An energy chain lies in a sheet trough beside a machine's track. Each 1,365 mm length of trough hangs on two of these. Measure x from the track's middle and height from the trough's underside.

- Above: a box beam from x = 180 to 380. Its underside is at height 494, and is flat from x = 192 to 368, between the rounded corners.
- Trough: 200 wide, from x = 435 to 635, resting on the part.
- The chain and its bend sweep everything above the trough up to height 445.
- Nothing may reach beyond x = 700.
- Load: 300 N at x = 535, with chain, cables and trough.
- Dusty hall; 1,200 a year.

The load hangs 155 mm outside the beam, so the part is an L: a leg down from the beam and an arm out under the trough. A flat plate does this with no fold. It is laser-cut from 4.76 mm S235 and welded at both ends.

The leg is 55 wide, from x = 310 to 365. That keeps it under the beam and 70 clear of the chain's space. The arm starts 55 deep and tapers to 27.5 at the trough's outer edge, where the moment has run out.

The leg sees 300 N × 197.5 mm = 59 N m about its middle. Its section modulus is 4.76 × 55² / 6 = 2,400 mm³, so the stress is 25 MPa. The inner corner, where the load turns, has a 30 mm radius. Across its face the plate is limp, but the trough ties each pair together.

The model, in CadQuery:

```python
"""Trough hanger. Hangs from a track beam and reaches out under the trough; x as on the track, y up from the trough's floor."""

import cadquery as cq

SKIN = 4.76
SLAB = 19.05
TRACK_BAY = 2730
TRACK_X = 280
TRACK_BEAM = (200, 250, 8)
COLUMN = (150, 150, 6)
COLUMN_H = 1410
HEAD_PAD_T = 15.88
TROUGH = (TRACK_BAY / 2, 200, 120)
TROUGH_X = 535
TROUGH_Z = 1120
HANGER_W = 55
HEAD_TOP = SLAB + COLUMN_H + COLUMN[1]
BEAM_Z = HEAD_TOP + HEAD_PAD_T + SLAB

leg, top, tip = TRACK_X + TRACK_BEAM[0] / 2 - 15, BEAM_Z - TROUGH_Z, TROUGH_X + TROUGH[1] / 2
hanger = (
    cq.Workplane("XY")
    .polyline([(leg - HANGER_W, top), (leg - HANGER_W, -HANGER_W), (leg, -HANGER_W), (tip, -HANGER_W / 2), (tip, 0), (leg, 0), (leg, top)])
    .close()
    .extrude(SKIN)
    .edges("|Z")
    .edges(cq.selectors.NearestToPointSelector((leg, 0, SKIN / 2)))
    .fillet(30)
)

result = hanger
```
